- Carries the charging socket at the tail of an electric bus.
- Datum: the socket's centre on its mounting face, which looks rearward. z runs upward.
- A steel deck lies 310 below the centre; its rear edge is flush with the mounting face.
- The socket's flange is 134 x 130, with four M6 screws from behind the bus at ±56 across and ±45 in height. Its body, 80 x 100, reaches 90 forward through the bracket, with the cables after it.
- A user may push or pull the plug with 300 N.
- Damp air and some spray come in through the hatch around it.
- 50 a year.

An upright plate on the deck's edge is enough, as the only real load is the user's hand. I cut it from S355 plate of 8 and weld its foot to the deck, so no bend or gusset is needed.

It is 140 wide, just wider than the socket's flange, and rises 75 above the socket's centre. At the foot, 300 N x 310 mm bends a section of 140 x 8² / 6 = 1,493 mm³ by 62 MPa. The socket then moves by about 2.4 mm, which a user will feel but which harms nothing.

The window is 82 x 102, so the body passes with 1 mm on each side. The four holes are tapped M6 in the plate, which gives 8 of thread; with the hatch off, the socket can be unscrewed without reaching behind it. The upper corners are rounded to 12.

CAD program (CadQuery, mm):

```python
"""Inlet bracket, drawn lying flat: x runs across the bus, y upward and z rearward. The origin is the socket's centre on the plate's front face; the mounting face is at z = 8."""

import cadquery as cq


def grid(us, vs):
    return [(u, v) for u in us for v in vs]


REAR_DECK = 1012
REAR_DECK_END = 6790
DECK_PLATE = 8
DECK_TOP = REAR_DECK + DECK_PLATE
INLET, INLET_NOSE, INLET_BOLTS = (REAR_DECK_END, 560, 1330), (90, 110, 68), grid((-56, 56), (-45, 45))

bottom = DECK_TOP - INLET[2]
thickness = DECK_PLATE

window = (
    cq.Workplane("XY")
    .box(INLET_NOSE[0] - 8, INLET_NOSE[1] - 8, thickness, centered=(True, True, False))
    .edges("|Z")
    .fillet(12)
)

result = (
    cq.Workplane("XY", origin=(0, bottom, 0))
    .box(2 * 70, 75 - bottom, thickness, centered=(True, False, False))
    .edges("|Z and >Y")
    .fillet(12)
    .cut(window)
    .copyWorkplane(cq.Workplane("XY"))
    .pushPoints(INLET_BOLTS)
    .circle(6 / 2)
    .cutBlind(thickness)
)
```
